- Job: holds one end of the work on a grinder and draws back 12 mm to release it. It doesn't turn; the work does, at up to 350 rpm.
- Datum: lock screw at x 0, work at +x, centre forward.
- Work: 60 degree centre holes; point at x 61; 200 N down, 100 N sideways.
- Bore: Ø20.64 from x -24 to 28, Ø21 behind. A felt at x 28 to 31 must always touch full shank.
- Front stop: a face at x -54 looking backward, hole Ø21, room Ø25.5 behind it.
- Spring: Ø20, 2 mm wire, 100 to 148 N, pushing forward at x -59 from a seat at x -94.
- Lever toe: Ø7, from below, reaching within 4 mm of the axis; at x -49, pulling back to -61.
- Lock screw: Ø5.5 dog from the side, its end 7.25 from the axis; tightens with 3 kN.
- Grit and coolant; 300 a year.

A point that rubs in the work needs hardness right through, so that it can be reground. I choose 100Cr6, turned and milled soft, hardened to 60 to 64 HRC, then ground on shank and point.

From front to back:
- The cone is 17.3 mm long. Its base sits at x 43.65, and at 31.65 when drawn back, just ahead of the felt.
- The shank is 20.63 mm, for 0.01 of play.
- The keyway is 5.8 wide with its floor 7 from the axis. Its ends stay 2 mm clear of the dog's path, so it guides but never stops the stroke. Locking marks only this floor.
- A waist of 19.8 lets the grinding wheel run out. The toe's notch, 7.2 wide, is cut there and never enters the honed bore.
- A flange of 25 x 5 is both front stop and spring seat.
- A 14 mm tail keeps the spring in line and ends 3.3 mm short of the rear seat when drawn back.

CAD program (OpenSCAD, mm):

```openscad
// Centre. Along x, with the origin at the lock screw.

$fn = 96;

BORE = 20.64;
STROKE = 12;
BREAK = 0.5;  // chamfer of turned edges
BARREL_REAR = -32;
TIP_X = 61;
POINT_ANGLE = 60;
POINT_LAND = 0.6;
SHANK_D = BORE - 0.01;  // ground to suit the honed bore
POINT_L = (SHANK_D - POINT_LAND) / 2 / tan(POINT_ANGLE / 2);
CENTRE_L = 139.7;
TAIL_D = 14;
TAIL_FILLET = 0.8;
// the spring's seat and the front stop
FLANGE_D = 25;
FLANGE_T = 5;
FLANGE_EDGE = 0.2;
// run-out for the grinding wheel
WAIST_D = 19.8;
WAIST_L = 11;
WAIST_FILLET = 0.5;
KEYWAY_W = 5.8;
KEYWAY_FLOOR = 7;
KEYWAY_FILLET = 0.5;
KEYWAY_SPARE = 2;
NOTCH_W = 7.2;
NOTCH_FLOOR = 3.5;
NOTCH_FILLET = 1;
STOP_BACK = 22;
PIVOT_BACK = 23;
TOE_D = 7;
PIVOT_X = BARREL_REAR - PIVOT_BACK;
STOP_X = BARREL_REAR - STOP_BACK;
SHOULDER_X = STOP_X - FLANGE_T;
NOTCH_X = PIVOT_X + (STROKE + NOTCH_W - TOE_D) / 2;

end = TIP_X - CENTRE_L;
waist = STOP_X + WAIST_L;

// Half section, as [radius, x]
module half() {
    polygon(concat(
        [[0, end],
         [TAIL_D / 2 - 2 * BREAK, end],
         [TAIL_D / 2, end + 2 * BREAK]],
        [for (a = [0:5:90])
            [TAIL_D / 2 + TAIL_FILLET * (1 - cos(a)),
             SHOULDER_X - TAIL_FILLET * (1 - sin(a))]],
        [[FLANGE_D / 2 - FLANGE_EDGE, SHOULDER_X],
         [FLANGE_D / 2, SHOULDER_X + FLANGE_EDGE],
         [FLANGE_D / 2, STOP_X - FLANGE_EDGE],
         [FLANGE_D / 2 - FLANGE_EDGE, STOP_X]],
        [for (a = [0:5:90])
            [WAIST_D / 2 + WAIST_FILLET * (1 - sin(a)),
             STOP_X + WAIST_FILLET * (1 - cos(a))]],
        [[WAIST_D / 2, waist],
         [SHANK_D / 2, waist + SHANK_D - WAIST_D],
         [SHANK_D / 2, TIP_X - POINT_L],
         [POINT_LAND / 2, TIP_X],
         [0, TIP_X]]
    ));
}

// Round cutter with a filleted end at z = 0
module keyway_cutter() {
    rotate_extrude()
        polygon(concat(
            [[0, 0]],
            [for (a = [0:5:90])
                [KEYWAY_W / 2 - KEYWAY_FILLET * (1 - sin(a)),
                 KEYWAY_FILLET * (1 - cos(a))]],
            [[KEYWAY_W / 2, SHANK_D], [0, SHANK_D]]
        ));
}

module keyway() {
    hull()
        for (x = [-KEYWAY_SPARE, STROKE + KEYWAY_SPARE])
            translate([x, KEYWAY_FLOOR, 0])
                rotate([-90, 0, 0])
                    keyway_cutter();
}

module notch() {
    rotate([90, 0, 0])
        linear_extrude(2 * SHANK_D, center = true)
            translate([NOTCH_X - NOTCH_W / 2, -NOTCH_FLOOR - SHANK_D])
                offset(r = NOTCH_FILLET)
                    offset(delta = -NOTCH_FILLET)
                        square([NOTCH_W, SHANK_D]);
}

difference() {
    rotate([0, 90, 0])
        rotate_extrude()
            half();
    // Keyway, whose ends stay clear of the lock screw
    keyway();
    // Notch for the lever's toe
    notch();
}
```
